Fingers squeeze this lever to open the valve of an air blow gun; 50,000 a year are needed, for oily workshops at -10 to 60 °C. From the pin's centre, x back and z up the grip, the 5.05 mm pin crosses a slot 15.9 mm wide that narrows to 15 mm toward the grip, and the valve stem's flat end, 3.9 mm across, waits at x = 8.4, z = -12.35 and must be pushed 4 mm straight back against 46 N in a 19° swing, with at most 15 N from fingers 75 mm down. At rest a lug 4.8 mm from the pin's centre, on the side toward the barrel (which runs 52° forward of z), holds the lever; squeezed, a 3 mm wide face at x = 25, z = -21 to -25 stops it against a 250 N grip, and nothing may reach more than 135 mm from the pin.

Four fingers need a long, smooth front, and the stem needs a short, accurate push. One PA6-GF30 moulding gives both, with a single slide for its hollow back.

The pad is an arc of 8.4 mm radius, centred 12.7 mm under the pin. That gives 75 / 12.7 = 5.9:1, so 46 N takes 8 N at the fingers, and 12.7 × sin 19° = 4.1 mm of stroke. The contact moves only 0.35 mm to either side of the stem's axis.

The pad is the edge of a 3.2 mm web. The web runs on as a rib, meets the stop face and stiffens the knee below it, so a hard grip goes into the stop and not into the stem. The front wall is 3 mm along the program's x, so it thins to about 1.6 mm where it slopes just below the pin; there the flanks and the web carry the load. The flanks are about 2.8 mm. The section is not even at the ends: the block round the pin and the toe are solid, 5 to 6 mm at their thickest, and cool last. Gate the moulding at the block, and expect a slight sink at the toe. A 15.4 mm hub keeps the lever central in its slot, and its 5.25 mm hole turns freely on the pin. The toe curls forward to keep the fingers on.

The part in FreeCAD (millimetres):

```python
"""Lever, drawn about the pin's centre and hanging plumb.

To set it at rest in the brief's axes, turn it 18° (LEAN) about the pin, toe forward.
BARREL, PIVOT and STEM_TIP are places in the gun's body, from the middle of the inlet at the grip's foot.
"""

import FreeCAD as App
import Part
from FreeCAD import Vector
from math import cos, radians, sin, tan

LEAN = 18
BARREL_ANGLE, BARREL_Z = 52, 98  # the barrel's axis crosses the grip's at this height
BARREL = App.Placement(Vector(0, 0, BARREL_Z), App.Rotation(Vector(0, 1, 0), -BARREL_ANGLE))
WIDTH = 20
PIVOT_AT = (56, -19.2)
DRAFT = 0.6
EDGE_DRAFT = (2, 0.7)
HEEL = 4.8
STEM_TIP = -47.5
STEM_PLAY = 0.05
LEVER_WIDTH = 14.4
LEVER_FACE = 9
LEVER_CROWN = 0.3
LEVER_BEVEL = 1.8
LEVER_FRONT = [(-4.7, 9), (-6.8, 3), (-8.3, -2), (-7.3, -6.2), (-2.5, -10), (5.6, -17.6), (12, -25), (14.6, -32),
               (15, -40), (15.3, -46.5), (16.7, -55), (16, -65), (16.8, -72.5), (17.7, -79.5), (17.1, -90),
               (16.6, -100), (15.2, -108), (12.3, -113), (9.6, -116), (10.5, -118.2), (14, -119)]
LEVER_BACK = [(26.3, -91), (24.9, -102), (20.8, -111), (13.5, -118.6)]
LEVER_TOP = [(-10, 8.75), (3, 4), (12, -2.5), (25, -5)]
LEVER_WALL, LEVER_FLANK, HOLLOW_END = 3, 2.8, -112
PAD_WIDTH, PAD_ARM, PAD_ARC, HUB_D, HUB_WIDTH = 3.2, 12.7, (60, -25), 8, 15.4
LEVER_RIB = [(24.5, -21), (24.5, -72), (18.5, -96)]  # runs on from the pad and stiffens the knee
PIN_HOLE = 5
PIN_PRESS = 0.05
PIN_PLAY = 0.2
PIN_D = PIN_HOLE + PIN_PRESS
CHAMFER = 0.5


def slope(degrees):
    return tan(radians(degrees))


def on_barrel(along, above):
    """The body's (x, z) of a place given along the barrel and above its axis."""
    place = BARREL.multVec(Vector(above, 0, along))
    return place.x, place.z


PIVOT = on_barrel(*PIVOT_AT)
PAD_CENTRE = (PAD_ARM * sin(radians(LEAN)), -PAD_ARM * cos(radians(LEAN)))
PAD_R = STEM_TIP - STEM_PLAY - PIVOT[0]
PAD = PAD_CENTRE[0] + PAD_R


def on_pad(degrees):
    """The (x, z) of a place on the pad's arc."""
    return PAD_CENTRE[0] + PAD_R * cos(radians(degrees)), PAD_CENTRE[1] + PAD_R * sin(radians(degrees))


def vectors(points, y=0):
    """The (x, z) points as vectors at this y."""
    return [Vector(x, y, z) for x, z in points]


def slab(outline, reach):
    """An (x, z) outline drawn out square, this far to both sides of y = 0."""
    return Part.Face(outline).translated(Vector(0, -reach, 0)).extrude(Vector(0, 2 * reach, 0))


def cylinder(d, length):
    """A cylinder along the pin, centred on y = 0."""
    return Part.makeCylinder(d / 2, length, Vector(0, -length / 2, 0), Vector(0, 1, 0))


def blade(outline, width, start, end):
    """An (x, z) outline as a slab about y = 0, of this width at x = start and drafted from there to x = end."""
    narrow = width / 2 - abs(end - start) * slope(DRAFT)
    bottom = -2 * BARREL_Z
    corners = [(start, -width / 2), (end, -narrow), (end, narrow), (start, width / 2), (start, -width / 2)]
    wedge = Part.Face(Part.makePolygon([Vector(x, y, bottom) for x, y in corners]))
    return wedge.extrude(Vector(0, 0, 4 * BARREL_Z)).common(slab(outline, width))


def drafted(outline):
    """An (x, z) outline drawn out to both sides, its edges leaning back from the middle."""
    lean = Vector(-slope(EDGE_DRAFT[0]), 1, -slope(EDGE_DRAFT[1]))
    half = Part.Face(outline).extrude(lean * WIDTH)
    return half.fuse(half.mirror(Vector(0, 0, 0), Vector(0, 1, 0)))


def pin_hole(d):
    return cylinder(d, 2 * WIDTH)


def lever_front(back, y=0):
    """All behind the lever's front curve, set back by so much."""
    points = vectors([(x + back, z) for x, z in LEVER_FRONT], y)
    curve = Part.BSplineCurve()
    curve.interpolate(Points=points)
    rest = Part.makePolygon([
        points[-1],
        Vector(2 * WIDTH, y, LEVER_FRONT[-1][1] - 1),
        Vector(2 * WIDTH, y, LEVER_FRONT[0][1]),
        points[0],
    ])
    return Part.Wire([curve.toShape(), *rest.Edges])


def lever_back():
    """All in front of the lever's heel, top and back edges."""
    curve = Part.BSplineCurve()
    curve.interpolate(Points=vectors(LEVER_BACK), InitialTangent=Vector(0, 0, -1), FinalTangent=Vector(-1, 0, -1))
    rest = Part.makePolygon(vectors([
        LEVER_BACK[-1], (LEVER_TOP[0][0], LEVER_BACK[-1][1] - WIDTH), *LEVER_TOP, LEVER_BACK[0]]))
    return Part.Wire([curve.toShape(), *rest.Edges])


def lever_hollow():
    """The room in the lever's back, less the web whose edge presses the stem and which runs on as a rib."""
    rear = 2 * WIDTH
    bounds = slab(Part.makePolygon(vectors([
        (-WIDTH, -HEEL - CHAMFER), (HEEL, -HEEL), (HEEL, HEEL), (rear, HEEL + 2),
        (rear, HOLLOW_END - 1), (-WIDTH, HOLLOW_END), (-WIDTH, -HEEL - CHAMFER)])), WIDTH)
    pad = Part.Arc(*vectors([on_pad(PAD_ARC[0]), on_pad(sum(PAD_ARC) / 2), on_pad(PAD_ARC[1])]))
    rest = Part.makePolygon(vectors([
        on_pad(PAD_ARC[1]), *LEVER_RIB, (-WIDTH, LEVER_RIB[-1][1]), (-WIDTH, 0), on_pad(PAD_ARC[0])]))
    web = Part.Wire([pad.toShape(), *rest.Edges])
    return (
        blade(lever_front(LEVER_WALL), LEVER_WIDTH - 2 * LEVER_FLANK + 2 * (rear - PAD) * slope(DRAFT), rear, -WIDTH)
        .common(bounds)
        .cut(blade(web, PAD_WIDTH + 2 * (PAD + WIDTH) * slope(DRAFT), -WIDTH, rear))
    )


def lever_outside():
    # The front's crown is drawn as two shallow facets between the bevels
    steps = [(LEVER_BEVEL, -LEVER_WIDTH / 2), (LEVER_CROWN, -LEVER_FACE / 2), (0, 0), (LEVER_CROWN, LEVER_FACE / 2), (LEVER_BEVEL, LEVER_WIDTH / 2)]
    front = Part.makeLoft([lever_front(*step) for step in steps], True, True)
    hub = cylinder(HUB_D, HUB_WIDTH)
    return front.common(drafted(lever_back())).fuse(hub)


result = lever_outside().cut(lever_hollow()).cut(pin_hole(PIN_D + PIN_PLAY))
Part.show(result)
```
